This is the fixed bottom member of a small motorised cross table, 2,000 a year. It bolts to a bed with M4 threads at 42 mm either side of the lead screw, 83 and 123 mm from its front end, and fills the 150 mm between two end plates. A zinc slide runs on it by a 60 degree dovetail, 8 mm high and 55 mm wide across the top, which lies 12 mm above the underside and is centred 2 mm right of the screw; the slide's skirt runs at 4.5 mm. The M6 screw lies at 12 mm height. Round it, a nut housing 21 mm wide reaches down to 5.2 mm, and screw heads on the rear plate span 33.2 mm. Each plate has two M3 screws 44.6 mm apart at 8.8 mm height and two 2 mm dowels 42.2 mm apart at 2.5 mm, centred like the dovetail. A stall pushes a plate outward with 550 N; overhung weight tips the slide with about 3.5 N m.

The section is the same from end to end, so I extrude it in 6063-T6 and saw it 1 mm over length. Only the sliding faces and ends then need milling, the ends to 150 mm. The pads are 7 mm wide and stand 1 mm above the ledges beside them, which keeps the cutter on the faces that matter.

The channel between the rails is 34.6 mm wide, 0.7 mm clear of the screw heads on each side. Its floor is the 4 mm flange, 1.2 mm below the nut housing. The flange is 94 mm wide, which leaves 5 mm from the centres of the 4.5 mm fixing holes to the edge.

Each end has M3 threads 14 mm deep in the rails, where there is height for them. At a stall, the two screws take the 550 N and what the plate's leverage adds. The dowel holes are 1.98 mm, a press fit. Anodising gives the zinc slide a hard face to run on.

CAD program (FreeCAD, mm):

```python
"""Base, the cross table's Y profile. Heights count from its underside, x from the lead screw, and y from 83 mm behind the front end."""

import math
import FreeCAD as App
import Part
from FreeCAD import Vector

CORE = {3: 2.5, 4: 3.3, 6: 5}  # tap drills
CLEAR = {3: 3.4, 4: 4.5}  # clearance holes
FLANK = 60
RUN = 1 / math.tan(math.radians(FLANK))  # a flank's run for each mm of height
DOVE_H = 8
DOVE_LAND = 0.6
PAD_W, LEDGE_DROP, CHANNEL_W = 7.3, 1, 34.6
PROFILE_R = 0.5
BASE_W, BASE_L, BASE_FRONT, FLANGE_T = 94, 150, -83, 4
BASE_REAR = BASE_FRONT + BASE_L
RAIL_TOP = FLANGE_T + DOVE_H
RAIL_W, RAIL_X = 55, 2  # the dovetail stands off centre, to leave room for the gib
FIX_D, FIX_X, FIX_Y = 4, 84, (0, 40)  # four holes for M4 fixing screws, all uncovered with the slide at the front end
END_SCREW_D = 3
PORTS = (RAIL_X, 44.6, 8.8)  # middle, pitch and height of the pair, in the profile's section
PORT_THREAD, PORT_DEEP = 14, 17
DOWEL_D = 2
DOWEL_DEEP = 5
DOWEL_PRESS = 0.02
DOWELS = (RAIL_X, 42.2, 2.5)


def pair(x, y):
    return [(-x, y), (x, y)]


def rail(edge, side):
    """One dovetail rail, from the root of its flank over the pad to the channel."""
    land = edge - side * DOVE_LAND * RUN
    return [(edge - side * DOVE_H * RUN, FLANGE_T), (land, RAIL_TOP - DOVE_LAND), (land, RAIL_TOP),
            (edge - side * PAD_W, RAIL_TOP), (edge - side * PAD_W, RAIL_TOP - LEDGE_DROP), (side * CHANNEL_W / 2, RAIL_TOP - LEDGE_DROP)]


def base_outline():
    """Corners (x, z) of the base's section."""
    right, left = (rail(RAIL_X + side * RAIL_W / 2, side) for side in (1, -1))
    return [(BASE_W / 2, 0), (BASE_W / 2, FLANGE_T), *right, (CHANNEL_W / 2, FLANGE_T),
            (-CHANNEL_W / 2, FLANGE_T), *left[::-1], (-BASE_W / 2, FLANGE_T), (-BASE_W / 2, 0)]


def on_end(holes, y):
    """A pair of holes of the profile's section, at the end at y."""
    middle, pitch, z = holes
    return [Vector(middle + side * pitch / 2, y, z) for side in (-1, 1)]


def end_holes():
    """Tapped holes and dowel holes in both ends of the profile."""
    holes = []
    for y, inward in ((BASE_FRONT, Vector(0, 1, 0)), (BASE_REAR, Vector(0, -1, 0))):
        for at in on_end(PORTS, y):
            holes.append(Part.makeCylinder(END_SCREW_D / 2, PORT_THREAD, at, inward))
            holes.append(Part.makeCylinder(CORE[END_SCREW_D] / 2, PORT_DEEP, at, inward))
        for at in on_end(DOWELS, y):
            holes.append(Part.makeCylinder((DOWEL_D - DOWEL_PRESS) / 2, DOWEL_DEEP, at, inward))
    return holes


def fixing_holes():
    return [Part.makeCylinder(CLEAR[FIX_D] / 2, FLANGE_T + 2, Vector(x, y, -1))
            for fix_y in FIX_Y for x, y in pair(FIX_X / 2, fix_y)]


def is_rounded(edge):
    """True for the lengthwise edges at the sides of the flange and of the channel."""
    box = edge.BoundBox
    x = abs(edge.CenterOfMass.x)
    return box.YLength > BASE_L - 0.01 and min(abs(x - BASE_W / 2), abs(x - CHANNEL_W / 2)) < 0.001


corners = [Vector(x, BASE_FRONT, z) for x, z in base_outline()]
section = Part.Face(Part.makePolygon(corners + corners[:1]))
base = section.extrude(Vector(0, BASE_L, 0))
base = base.makeFillet(PROFILE_R, [e for e in base.Edges if is_rounded(e)])
base = base.cut(fixing_holes())
base = base.cut(end_holes())

result = base
Part.show(result)
```
